A 70 g camera on a small tilt motor hangs under a spraying drone's nose, and this bracket joins the two. From the middle of the tilt axis, the nose's flat underside is 26 mm above and ends 46 mm behind, with two screw bosses 59 mm behind and 14 mm to each side; the motor's face stands 32 mm to the left, seen from in front, with two M3 threads 7 mm ahead of and behind the axis; and the camera, 34 mm wide, sweeps a 21 mm radius with its lens reaching further, from 30° up to 90° down. Motor vibration, from two-bladed rotors at up to 2,500 rpm, must not blur the picture, spray is constant, and 30,000 brackets are wanted a year.

Stiffness matters more than strength here: at 3 g the camera weighs only 2 N. Aluminium, die-cast in one piece and painted against the spray, gives a stiff corner without the bend radius of a sheet bracket. It weighs about 43 g.

A 4 mm plate takes the two screws. Its rear 21 mm lies flat against the nose, and the rest hangs free. It stops 6 mm behind the tilt axis, so the space above the lens stays open. Only a tongue on the left runs forward, and from it a single upright hangs down beside the camera.

The upright is 30 mm wide and 3.6 mm thick at its root, and thins slightly downward for draft. Its inner face meets the motor 32 mm from the middle, and its lower corners are rounded.

The two motor holes lie across the die's pull. Drilling them afterwards costs less than a slide in the tool.

The need for a steady picture sets the metal and the thickness. The rotors turn at up to 42 Hz and their blades beat at up to 83 Hz, so the camera must swing above 120 Hz. It hangs 59 mm ahead of the screws on a plate 44 mm wide. In moist nylon, at 6 GPa, a 3 mm plate would give 8.7 N/mm, on which 70 g swings at about 56 Hz and can resonate. In aluminium, at 71 GPa, 4 mm is 28 times as stiff, and yields 4 µm per newton. The camera's height below the plate, the tongue and the upright add about 4 µm. The thicker plate still clears the camera's sweep by over 1.5 mm.

The nose's 2.5 mm plastic wall would give way too, and ribs of the same plastic would be too soft over the 144 mm between the two aluminium brackets that carry the nose. I ask the nose's designer for a square aluminium tube between those brackets, 20 mm wide with 2 mm walls, bolted to both and flat on the wall's inside. M3 inserts in it serve as the two screw bosses, and the hole for the camera's lead moves clear of it. The tube yields under 1 µm per newton at the camera, its brackets about 2 and the clamped wall about 3. With the 8 µm of this bracket that makes 14 µm, or 71 N/mm, on which the camera and some 21 g of the bracket swing at about 140 Hz.

The model, in build123d:

```python
"""Gimbal bracket, in the coordinates of the drone's frame, which leans 10° nose down: the tilt axis runs along x through (0, -455, -66), the nose points to -y and z rises square to its flat underside."""

from collections import namedtuple
from functools import cache
from math import radians, tan
from build123d import *

DRAFT = 1
ADD, CUT, COMMON = Mode.ADD, Mode.SUBTRACT, Mode.INTERSECT
X = Vector(1, 0, 0)
Z = Vector(0, 0, 1)
SIDES = (1, -1)
PITCH = {3: 0.5, 4: 0.7, 5: 0.8, 6: 1, 8: 1.25}  # ISO 261
CLEARANCE = {3: 3.4, 4: 4.5, 5: 5.5, 6: 6.4, 8: 8.2}
Bore = namedtuple("Bore", "at along d depth kind", defaults=["drill"])  # kind: drill, ream, tap (blind) or tap through


def slope(angle):
    return tan(radians(angle))


def oblong(w, h, r=0, x=0, y=0):
    return [(x + i * w / 2, y + j * h / 2, r) for i, j in ((1, -1), (1, 1), (-1, 1), (-1, -1))]


def outline(corners):
    """A sketch through corners (x, y) or (x, y, radius)."""
    if sum(a[0] * b[1] - a[1] * b[0] for a, b in zip(corners, corners[1:] + corners[:1])) < 0:
        corners = corners[::-1]
    with BuildSketch() as sketch:
        Polygon(*[c[:2] for c in corners], align=None)
        for radius in sorted({c[2] for c in corners if c[2:] and c[2]}):
            fillet([sketch.vertices().sort_by_distance((*c[:2], 0))[0] for c in corners if c[2:] == (radius,)], radius)
    return sketch.sketch


def pad(corners, z0, z1, on=Plane.XY, taper=DRAFT, mode=ADD):
    """An extrusion that has its full size at z0 and narrows toward z1."""
    root = Plane((0, 0, z0), z_dir=Z * (z1 - z0))
    with BuildPart() as prism:
        extrude(Pos(0, 0, z0) * outline(corners), abs(z1 - z0), root.z_dir)
        if taper:
            draft(prism.faces().sort_by(Axis.Z)[1:-1], root, taper)
    add(on.location * prism.part, mode=mode)


def turned(corners, on=Plane.XY, mode=ADD):
    """A section (r, z) revolved about the plane's normal."""
    with BuildPart() as ring:
        revolve(Plane.XZ * outline(corners), Axis.Z)
    add(on.location * ring.part, mode=mode)


def post(x, y, d, z0, z1, on=Plane.XY, taper=DRAFT, mode=ADD):
    """A round boss or cored hole, d across at z0."""
    turned([(0, z0), (d / 2, z0), (d / 2 - abs(z1 - z0) * slope(taper), z1), (0, z1)], Plane(on.location * Pos(x, y)), mode)


def drilled(bores):
    """Machined holes with the drill's point; a blind thread is drilled three pitches deeper at its core size."""
    for b in bores:
        r, section = b.d / 2, [(0, 0), (b.d / 2, 0), (b.d / 2, b.depth)]
        if b.kind == "tap":
            r -= PITCH[b.d] / 2
            section += [(r, b.depth), (r, b.depth + 3 * PITCH[b.d])]
        turned(section + [(0, section[-1][1] + 0.6 * r)], Plane(b.at, z_dir=b.along), CUT)


BELLY = -40
GIMBAL, GIMBAL_SCREWS = Pos(0, -455, -66), [(s * 14, -396) for s in SIDES]
GIMBAL_ARM = -32
GIMBAL_PLATE = 4  # in die-cast aluminium, so that the camera swings well above the beat of the blades
GIMBAL_BORES = [Bore((GIMBAL_ARM, GIMBAL.position.Y + s * 7, GIMBAL.position.Z), -X, CLEARANCE[3], 5) for s in SIDES]


@cache
def gimbal_bracket_casting():
    y, z = GIMBAL.position.Y, GIMBAL.position.Z
    with BuildPart() as part:
        pad(oblong(3.6, 30, 0, GIMBAL_ARM - 1.6, y), BELLY - GIMBAL_PLATE, z - 14, taper=0.6)
        pad([(y - 18, BELLY), (y - 13, z - 13, 10), (y + 13, z - 13, 10), (y + 18, BELLY)], -50, GIMBAL_ARM + 5, Plane.YZ, 0, COMMON)
        pad([(22, -388, 4), (-22, -388, 4), (-22, y + 24, 4), (-37, y + 17, 2), (-37, y - 17, 2), (-21, y - 17, 3), (-21, y + 6, 4), (22, y + 6, 4)], BELLY, BELLY - GIMBAL_PLATE)
        for x, spot in GIMBAL_SCREWS:
            post(x, spot, 3.5, BELLY - GIMBAL_PLATE, BELLY, taper=2, mode=CUT)
    return part.part


with BuildPart() as part:
    add(gimbal_bracket_casting())
    drilled(GIMBAL_BORES)

result = part.part
```
